The yoke tilts from 0 to 15 degrees to set a piston pump's stroke. Datum: the middle of its pivot axis y; at no tilt, x points forward along the shaft and z across it.

- Wear plate: steel, 94.06 x 4 mm, running face at x = 10, pressed in but replaceable. Thrust is 24.7 kN forward, 20 mm off centre.
- Pivot: fixed 20 mm pins from y = ±48 outward, in bought bushes 23 x 15 mm. The pins' shoulders at y = ±64.25 hold the yoke sideways.
- Control: at z = −77 a 20 mm plunger pushes forward and a spring seat's 16 mm flat pushes back along x, with a 32 mm spring ahead of it. Each moves 20.3 mm, with 6.6 kN at no tilt. Contact should hardly wander.
- A 94 mm barrel turns behind, up to x = −12.
- A 32 mm shaft passes through at every tilt.
- Housing: inside 132 mm wide, 138 at the pivots; front wall at x = 43, but beyond y = ±42 it slopes back, to x = 27 at y = ±60, and beyond z = ±42, to x = 38 at z = ±60. Beside the control its floor rises from z = −60 at y = ±19 to −51 at ±41 and −24 at ±66.
- Submerged in oil.
- 1,500 a year.

Thrust bends the yoke between its pivots, and bent eyes would load the bushes on their edges. Ductile iron GJS-600 gives strength in a cast shape. The body is made as deep as the housing's walls allow, with a 3.5 mm gap.

The eyes are 128 mm apart outside and 96 inside, which leaves 1 mm on each side of the barrel. Their bores go straight through so that they can be machined in line. The wall behind each bore is 6.5 mm and heavily loaded.

The wear plate sits in a round pocket whose floor is at x = 14; two 5 mm holes let a punch drive it out. The shaft's hole is about 43 mm at the pocket's floor and widens forward.

The arm is 28 mm wide and 14 mm thick near its root, with large fillets. Its tip has a radius of 8 mm, centred at x = 10, so it drifts only 0.65 mm across the control line. Contact stress on the seat's flat is about 1,300 MPa, so the tip is induction hardened.

The model, in build123d:

```python
"""Yoke."""

import functools
import math
from build123d import *

DRAFT, STOCK = 1.5, 3
LEAN = math.tan(math.radians(DRAFT))
PIVOT_X = -75
OVER = 12
GABLE_FRONT, GABLE_RAKE = (-24, 60, 40), 0.25
ROOM = [(-OVER, 81.6), (13, 81, 6), (66, 24, 8), (66, -24, 8), (41, -51, 8), (-OVER, -72)]
ROOM_X, WALL = -32, 8
BUSH_OD = 23
BUSH_L = 15
BUSH_SINK = 1
COUNTERSINK = 0.5
TILT = 15
SOLE = 10
WEAR_D = 94
WEAR_T = 4
YOKE_W, YOKE_GAP, YOKE_RIM, YOKE_BACK, EYE_R = 64, 3.5, 8, 39, 18
YOKE_OUTLINE = [(14, 60, 20), (40, 44, 20), (YOKE_W + STOCK, 13), (YOKE_W + STOCK, -13), (40, -44, 20), (14, -56, 20)]
YOKE_HOLE, KNOCK_OUT_D, KNOCK_OUT_Y = 40, 5, 38
CONTROL_Z, TIP_AT, TIP_R, ARM_W = -77, 10, 8, 14
ARM_ROOT = -47
ARM_SIDE = [(7, ARM_ROOT), (-2, -56, 10), (4, -68, 6), (4, CONTROL_Z), (15, CONTROL_Z), (12, -58, 7), (26, -53), (26, ARM_ROOT)]
ARM_FRONT = [(22, ARM_ROOT), (ARM_W, -57, 8), (ARM_W, CONTROL_Z - 2 * TIP_R)]
BIAS_OD = 32
UP = (Align.CENTER, Align.CENTER, Align.MIN)
DOWN = (Align.CENTER, Align.CENTER, Align.MAX)


def polar(radius, angle):
    return radius * math.cos(math.radians(angle)), radius * math.sin(math.radians(angle))


def outline(points):
    """A polygon; a third number rounds that corner."""
    with BuildSketch() as flat:
        with BuildLine():
            Polyline(*[p[:2] for p in points], close=True)
        make_face()
        for u, v, radius in (p for p in points if len(p) > 2):
            fillet(flat.vertices().sort_by_distance((u, v, 0))[0], radius)
    return flat.face() if flat.face().normal_at().Z > 0 else -flat.face()


def both_sides(half):
    return half + [(-p[0], *p[1:]) for p in reversed(half) if p[0]]


def section(points):
    """The half section (r, z) of a round piece; a third number is the radius of the arc that ends there."""
    with BuildSketch(Plane.XZ) as half:
        with BuildLine():
            for a, b in zip(points, points[1:] + points[:1]):
                RadiusArc(a[:2], b[:2], b[2]) if len(b) > 2 else Line(a[:2], b[:2])
        make_face()
    return half.sketch.face()


def holes(face, places, *steps):
    """Stepped holes into a face; a step is (diameter, depth)."""
    with Locations(face), Locations(*places):
        add(stepped_tool(steps), mode=Mode.SUBTRACT)


def stepped_tool(steps):
    tops = [0] + [depth for _, depth in steps]
    side = [(d / 2, -z) for (d, depth), top in zip(steps, tops) for z in (top, depth)]
    return Solid.revolve(section([(0, 0), *side, (0, -tops[-1])]), 360, Axis.Z)


def lead_in(face, d, width, angle):
    """A cone at a bore's mouth; the angle is the whole point's."""
    with Locations(face):
        Cone(d / 2, d / 2 + width, width / math.tan(math.radians(angle / 2)), align=DOWN, mode=Mode.SUBTRACT)


def gable_face(side, inset=0):
    x, y, z = GABLE_FRONT
    return Plane((x - inset, y, side * z), z_dir=(-1, -LEAN, -side * GABLE_RAKE))


ROOM_FRONT = [Plane((ROOM_X, 0, 0), z_dir=(-1, -LEAN, 0)), gable_face(1, WALL + 1), gable_face(-1, WALL + 1), Plane((ROOM_X + 2, 40, 0), z_dir=(-1, -0.9, 0))]
YOKE_FACE = Plane((YOKE_RIM, 0, 0), (0, 1, 0), (-1, 0, 0))
YOKE_SIDES = [Plane((0, side * YOKE_W, 0), (1, 0, 0), (0, side, 0)) for side in (-1, 1)]
YOKE_STOCK, TIP_CUTTER, TIP_ARC = 2, 12, (40, 155)
WEAR_FLOOR, CHEEK_Y, CHEEK_R, CHEEK_CUTTER = SOLE + WEAR_T, YOKE_W - BUSH_SINK - BUSH_L, 3, 16
KNOCK_OUTS = [(-KNOCK_OUT_Y, 0), (KNOCK_OUT_Y, 0)]


def near_walls():
    """What the yoke's far half swings toward, about the pivot: the housing's cored walls and the bias spring. z points into the room."""
    floors = [Plane((0, *a[:2]), z_dir=(0, b[1] - a[1], a[0] - b[0])) for a, b in zip(ROOM[3:], ROOM[4:])] + [Plane.XY.offset(CONTROL_Z + BIAS_OD / 2 - 1)]
    front = [Plane(Pos(-PIVOT_X) * wall.location) for wall in ROOM_FRONT]
    return front + [Plane(Rot(0, -TILT, 0) * wall.location) for wall in front + floors]


@functools.cache
def yoke_casting():
    """At no tilt, about its pivot; as cast, parted at x = TIP_AT. It is as deep as the housing allows, so that the eyes stay in line."""
    rim, cheek, parting = YOKE_RIM - YOKE_STOCK, CHEEK_Y - YOKE_STOCK, Plane.YZ.offset(TIP_AT)
    with BuildPart() as side_view:
        eye = [(YOKE_BACK, 70), (rim, 70), (rim, 26, 6), (-EYE_R, EYE_R - 4, EYE_R - 1)]
        extrude(Plane.XZ * outline(eye + [(x, -z, *r) for x, z, *r in eye[::-1]]), 2 * YOKE_W, both=True)
    with BuildPart() as channel:
        extrude(Rot(0, 0, -90) * outline(both_sides([(cheek + 0.8, -EYE_R - 1), (cheek, rim, CHEEK_R)])), 70, both=True)
    with BuildPart() as arm:
        for way in (1, -1):
            extrude(parting * outline(both_sides(ARM_FRONT)), way * YOKE_BACK, taper=DRAFT)
        with BuildSketch(Plane.XZ):
            add(outline(ARM_SIDE))
            with Locations((TIP_AT, CONTROL_Z)):
                Circle(TIP_R + YOKE_STOCK - 0.5)
        extrude(amount=YOKE_W, both=True, mode=Mode.INTERSECT)
    with BuildPart() as casting:
        for way in (1, -1):
            extrude(parting * outline(both_sides(YOKE_OUTLINE)), way * YOKE_BACK, taper=DRAFT)
        add(side_view.part, mode=Mode.INTERSECT)
        add(channel.part, mode=Mode.SUBTRACT)
        for wall in near_walls():
            split(bisect_by=wall.offset(YOKE_GAP))
        split(bisect_by=Plane.XZ, keep=Keep.BOTTOM)
        mirror(about=Plane.XZ)
        add(arm.part)
        with Locations(parting):  # the pocket as cast
            Cone(WEAR_D / 2 - YOKE_STOCK - 1.5, WEAR_D / 2 - YOKE_STOCK - 2, TIP_AT - rim, align=DOWN, mode=Mode.SUBTRACT)
        with Locations(Rot(0, -TILT / 2, 0) * parting.offset(-4).location):  # the shaft's way through
            Cone(YOKE_HOLE / 2, YOKE_HOLE / 2 + 40 * math.tan(math.radians(TILT / 2 + DRAFT)), 40, align=UP, mode=Mode.SUBTRACT)
    return casting.part


with BuildPart() as yoke:
    add(yoke_casting())
    with BuildSketch():  # the cheeks are milled, since the barrel runs between them
        with Locations(*[(YOKE_RIM, side * (CHEEK_Y - CHEEK_CUTTER / 2)) for side in (1, -1)]):
            RectangleRounded(2 * EYE_R, CHEEK_CUTTER, CHEEK_R, align=(Align.MAX, Align.CENTER))
    extrude(amount=YOKE_W, both=True, mode=Mode.SUBTRACT)
    holes(YOKE_FACE.offset(CHEEK_R), [(0, 0)], (WEAR_D, WEAR_FLOOR - YOKE_RIM + CHEEK_R))
    holes(YOKE_FACE, KNOCK_OUTS, (KNOCK_OUT_D, YOKE_BACK))  # to drive the wear plate out
    for face in YOKE_SIDES:
        split(bisect_by=face, keep=Keep.BOTTOM)
        holes(face, [(0, 0)], (BUSH_OD, YOKE_W - CHEEK_Y + CHEEK_R))
        lead_in(face, BUSH_OD, COUNTERSINK, 60)
    with BuildSketch(Plane.XZ):  # the tip is milled round
        with Locations((TIP_AT, CONTROL_Z)):
            with Locations(*[polar(TIP_R + TIP_CUTTER / 2, angle) for angle in TIP_ARC]):
                Circle(TIP_CUTTER / 2)
            add(Face(Wire.make_circle(TIP_R + TIP_CUTTER)) - outline([(0, 0), *[polar(60, angle) for angle in TIP_ARC]]))
            Circle(TIP_R, mode=Mode.SUBTRACT)
    extrude(amount=ARM_W + 1, both=True, mode=Mode.SUBTRACT)

result = yoke.part
```
